This front end of an electric cylinder is also its mounting face, the datum. A 30 mm rod slides in a bush 34 mm across and 30 mm long, behind a 40 x 5 mm wiper. With the rod on its rear buffer, 12 mm behind home, its ground surface starts 27 mm ahead of the datum, behind a collar; the wiper must stay on it.

Behind, the 75 mm square barrel has four lands at 32 mm and a 63.5 mm bore from 33 mm. Four M8 screws on a 56.5 mm square hold the joint. Their 12.5 x 24 mm heads, tapped for the customer's bolts, must end below the datum; their shanks are 25 mm long. The customer's flange centres on 45 d11. A buffer ring, 35 x 45 x 16 mm, ends at 45 mm and swells when struck. The barrel's switch slots, 5.5 mm at the mouth, run on at 27.5 mm pitch on one side, 18.5 mm opposite. The bore breathes through an M10 plug. Peak load 3.9 kN; 1,000 a year.

Bush, spigot and centring diameter must share the rod's axis, so this is a turned part. The blank is sawn from an extruded 6061-T6 profile that already has the switch slots. Spigot and bush seat are cut in one chucking.

The nose reaches 26 mm forward and stays 1 mm clear of the rod's collar. The wiper groove starts 4 mm inside it, which keeps the lip on the ground surface and leaves 2.25 mm of wall round the groove. The nose is 44.5 mm across, with a 44.9 mm band, 5 mm long, for centring.

Counterbores 25 mm deep put the screw heads 1 mm below the face and leave a 7 mm floor to clamp. The spigot is 63.47 mm across and 6 mm long. The buffer sits in a 45 mm seat that opens to 48.5 mm, so the ring has room to swell. The M10 port enters from the side, behind the bush, where a flange on the face cannot cover it.

CAD program (CadQuery, mm):

```python
"""Front cap."""

import math
import cadquery as cq

SEAT_PLAY = 0.03  # off the shaft, at pilots and registers
EDGE = 0.5  # lead-in chamfer
TAP_DRILL = {3: 2.5, 4: 3.3, 5: 4.2, 6: 5, 8: 6.8, 10: 8.5}
CLEARANCE = {3: 3.4, 4: 4.5, 6: 6.6, 8: 9}
BODY, BODY_R = 75, 8
BOLT_SQUARE = 56.5  # ISO 15552, size 63: four M8
FRONT_CAP_L = 32
REGISTER_D = 63.5
SPIGOT_L = 6
SLOT_PITCH = {-1: 27.5, 1: 18.5}
SLOT_W = 5.5
SLOT_LIP = 1.2
SLOT_R = 3.5
SLOT_CENTRE = 1.6
SLOTS = [(side, way * pitch / 2) for side, pitch in SLOT_PITCH.items() for way in (-1, 1)]
BOLTS = [(i * BOLT_SQUARE / 2, j * BOLT_SQUARE / 2) for i, j in ((1, 1), (-1, 1), (-1, -1), (1, -1))]
CAP_CBORE_D, CAP_CBORE_L = 13.5, 25
NOSE_D, NOSE_L, CENTRING_D, CENTRING_L = 44.5, 26, 44.9, 5  # ISO 15552 centring diameter, 45 d11
WIPER_D = 40
WIPER_L = 5
WIPER_MOUTH_D = 38
WIPER_MOUTH_L = 4
S_WIPER = WIPER_MOUTH_L - NOSE_L
ROD_PASS_D, BUSH_D, BUSH_L, S_BUSH, CHAMBER_D = 31, 34, 30, -15, 35
FRONT_BUFFER_D = 45
FRONT_RECESS_L, BULGE_D, BUFFER_SEAT_L = 9, 48.5, 3
S_FRONT_SPIGOT = FRONT_CAP_L + SPIGOT_L
S_FRONT_BUFFER = S_FRONT_SPIGOT - FRONT_RECESS_L
S_PORT, PORTS = 23, {1: (5, 9), -1: (10, 12)}  # side, thread and its depth
VENTS, VENT_TAP_L = [(-12, -25), (12, 25)], 9  # the lower one takes a second, small breather, which a flange may cover; the upper one is plugged
FRONT_NOSE = [(NOSE_D, -NOSE_L), (NOSE_D, -CENTRING_L - EDGE), (CENTRING_D, -CENTRING_L), (CENTRING_D, 0)]
WIPER_SEAT = [(WIPER_MOUTH_D, -NOSE_L), (WIPER_MOUTH_D, S_WIPER), (WIPER_D, S_WIPER), (WIPER_D, S_WIPER + WIPER_L)]
FRONT_BORE = [(ROD_PASS_D, S_WIPER + WIPER_L), (ROD_PASS_D, S_BUSH), (BUSH_D, S_BUSH), (BUSH_D, S_BUSH + BUSH_L), (CHAMBER_D, S_BUSH + BUSH_L + 1.5),
              (CHAMBER_D, S_FRONT_BUFFER), (FRONT_BUFFER_D, S_FRONT_BUFFER), (FRONT_BUFFER_D, S_FRONT_BUFFER + BUFFER_SEAT_L - 1), (BULGE_D, S_FRONT_BUFFER + BUFFER_SEAT_L + 1),
              (BULGE_D, S_FRONT_SPIGOT)]


def turned(outline):
    """The outline, as diameters and heights, closed along the axis and revolved about Z."""
    points = [(0, outline[0][1]), *[(d / 2, z) for d, z in outline], (0, outline[-1][1])]
    return cq.Workplane("XZ").polyline(points).close().revolve(360, (0, 0, 0), (0, 1, 0))


def stepped(places, d, depth, mouth_d, mouth_depth):
    """What a drill, and a wider tool after it, take out at the places on a workplane."""
    return places.circle(d / 2).extrude(depth).union(places.circle(mouth_d / 2).extrude(mouth_depth))


def sensor_slot(side, y):
    """A round-bottomed slot behind two lips, in the face on that side."""
    half = math.sqrt(SLOT_R**2 - (SLOT_CENTRE - SLOT_LIP) ** 2)
    lip = -side * SLOT_LIP
    return (
        cq.Workplane("XY", origin=(side * BODY / 2, y, 0))
        .moveTo(0, -SLOT_W / 2)
        .lineTo(lip, -SLOT_W / 2)
        .lineTo(lip, -half)
        .threePointArc((-side * (SLOT_CENTRE + SLOT_R), 0), (lip, half))
        .lineTo(lip, SLOT_W / 2)
        .lineTo(0, SLOT_W / 2)
        .close()
        .extrude(FRONT_CAP_L)
    )


# Barrel and front cap have the same slots, so that a switch slides out at the front.
part = cq.Workplane("XY").rect(BODY, BODY).extrude(FRONT_CAP_L).edges("|Z").fillet(BODY_R)
for side, y in SLOTS:
    part = part.cut(sensor_slot(side, y))

nose = turned(FRONT_NOSE).faces("<Z").edges().chamfer(0.8)
spigot = (
    cq.Workplane("XY", origin=(0, 0, FRONT_CAP_L))
    .circle((REGISTER_D - SEAT_PLAY) / 2)
    .extrude(SPIGOT_L)
    .faces(">Z")
    .edges()
    .chamfer(EDGE)
)
part = part.union(nose).union(spigot).cut(turned(WIPER_SEAT + FRONT_BORE))

bolts = cq.Workplane("XY").pushPoints(BOLTS)
part = part.cut(stepped(bolts, CLEARANCE[8], FRONT_CAP_L, CAP_CBORE_D, CAP_CBORE_L))
vents = cq.Workplane("XY").pushPoints(VENTS)
part = part.cut(stepped(vents, TAP_DRILL[6], S_FRONT_SPIGOT, 6, VENT_TAP_L))
for side, (thread, depth) in PORTS.items():
    port = cq.Workplane("XZ", origin=(0, side * BODY / 2, S_PORT))
    part = part.cut(stepped(port, TAP_DRILL[thread], side * ((BODY - CHAMBER_D) / 2 + 1), thread, side * depth))

result = part
```
